A toy-sized gear drive needs an overload clutch between a loose gear and its shaft, for the moments when someone holds the driven parts. The clutch turns with the shaft.

Datum: the shaft's axis and the floor of the gear's drum.

- The shaft is steel, 2.5 mm in diameter, with a knurl where the clutch sits.
- The drum's bore is 7.9 mm. It has twelve even notches, 0.25 mm deep, with one flank at 55 degrees and one at 15. The gear drives by the steep flanks, turning counterclockwise as seen from the drum's open side.
- A fixed face lies 2.35 mm from the drum's floor. The clutch may run against either, but must not jam between them.
- It must carry 14 mN m in steady running and slip well before 43 mN m, where the motor stalls. Aim for the middle.
- It must engage again by itself, and is greased.
- 50,000 a year.

Three curved arms spring outward from spokes on a 4.2 mm hub. Twelve notches divide by three, so all the noses drop in together, and the three pushes balance on the shaft.

To slip, each nose moves in by about 0.27 mm. The arm is 0.85 mm thick and 4.45 mm long from spoke to nose, so its stress is 1.5 x 2,800 x 0.85 x 0.27 / 4.45² = 49 MPa. Acetal bears that, and springs back after many slips. The slip torque should be about 29 mN m; measure it on first mouldings, since it depends on grease and arm thickness.

The piece is 2.1 mm thick, which leaves 0.1 mm to the drum's floor and 0.15 mm to the fixed face. Its bore is 2.46 mm, pressed over the knurl. The gate sits in a pocket at one spoke's outer corner: no weld line falls in an arm, and no stub stands out.

CAD program (build123d, mm):

```python
"""Clutch. The shaft's axis is z; the drum's floor lies at z = 2.25 and the fixed face at z = 4.6. The arms are drawn at rest, their noses just pressing in the notches."""

import math
from build123d import *

LEAD_IN = 0.3
SHAFT_D = 2.5
RUN, FIT, GRIP = 0.2, 0.15, 0.04  # on the diameter: play of a slide, play of a bearing or seat, interference under a knurl or on a plug
CLUTCH_X, CLUTCH_HUB_D, CLUTCH_D, CLUTCH_ARMS, CLUTCH_ARM_T, SPOKE_W = (2.35, 4.45), 4.2, 7.6, 3, 0.85, 1.1
NOSE_ANGLE, NOSE_TAIL, NOSE_BACK = 85, 11, 30  # degrees: from the spoke's middle to the nose and on to the arm's end; the nose's back flank
DRUM_BORE = 7.9
NOTCH_DEPTH = 0.25
NOTCH_RAMPS = (55, 15)
GATE_POCKET, GATE_SUNK = 1.4, 0.5  # the gate breaks off in a pocket, below the face that runs


def sin(degrees):
    return math.sin(math.radians(degrees))


def cos(degrees):
    return math.cos(math.radians(degrees))


def tan(degrees):
    return math.tan(math.radians(degrees))


def polar(r, degrees):
    return (r * cos(degrees), r * sin(degrees))


def ramp_angle(rise, ramp):
    """How far round the drum a flank of that slope runs."""
    return math.degrees(rise / tan(ramp) / (DRUM_BORE / 2))


def clutch_pocket():
    """The pocket for the gate lies in one spoke's outer corner, which the arm hardly loads."""
    with BuildPart() as part:
        with BuildSketch(Plane.XY.offset(CLUTCH_X[1])):
            with Locations((CLUTCH_D / 2 + RUN, SPOKE_W / 2 - FIT)):
                RectangleRounded(GATE_POCKET, GATE_POCKET, LEAD_IN, align=(Align.MAX, Align.MAX))
        extrude(amount=-GATE_SUNK)
    return part.part


outer, inner, nose = CLUTCH_D / 2, CLUTCH_D / 2 - CLUTCH_ARM_T, DRUM_BORE / 2 + NOTCH_DEPTH + GRIP / 2
front, back, end = NOSE_ANGLE - ramp_angle(nose - outer, NOTCH_RAMPS[0]), NOSE_ANGLE + ramp_angle(nose - outer, NOSE_BACK), NOSE_ANGLE + NOSE_TAIL
hub, half = CLUTCH_HUB_D / 2, SPOKE_W / 2

def on_spoke(r, side):
    return (math.sqrt(r * r - half * half), side * half)

with BuildSketch() as arm:
    with BuildLine():
        Line(on_spoke(hub - FIT, -1), on_spoke(outer, -1))
        RadiusArc(on_spoke(outer, -1), polar(outer, front), -outer)
        Polyline(polar(outer, front), polar(nose, NOSE_ANGLE), polar(outer, back), polar(inner, end))
        RadiusArc(polar(inner, end), on_spoke(inner, 1), inner)
        Polyline(on_spoke(inner, 1), on_spoke(hub - FIT, 1), on_spoke(hub - FIT, -1))
    make_face()
    fillet(arm.vertices().sort_by_distance(on_spoke(inner, 1))[0], CLUTCH_ARM_T / 2)
with BuildPart() as part:
    with BuildSketch(Plane.XY.offset(CLUTCH_X[0])):
        Circle(hub)
        with PolarLocations(0, CLUTCH_ARMS):
            add(arm.sketch)
        Circle((SHAFT_D - GRIP) / 2, mode=Mode.SUBTRACT)
    extrude(amount=CLUTCH_X[1] - CLUTCH_X[0])
    chamfer([e for e in part.edges().filter_by(GeomType.CIRCLE) if e.is_closed and e.radius < SHAFT_D * 0.6], RUN)
    add(clutch_pocket(), mode=Mode.SUBTRACT)

result = part.part
```
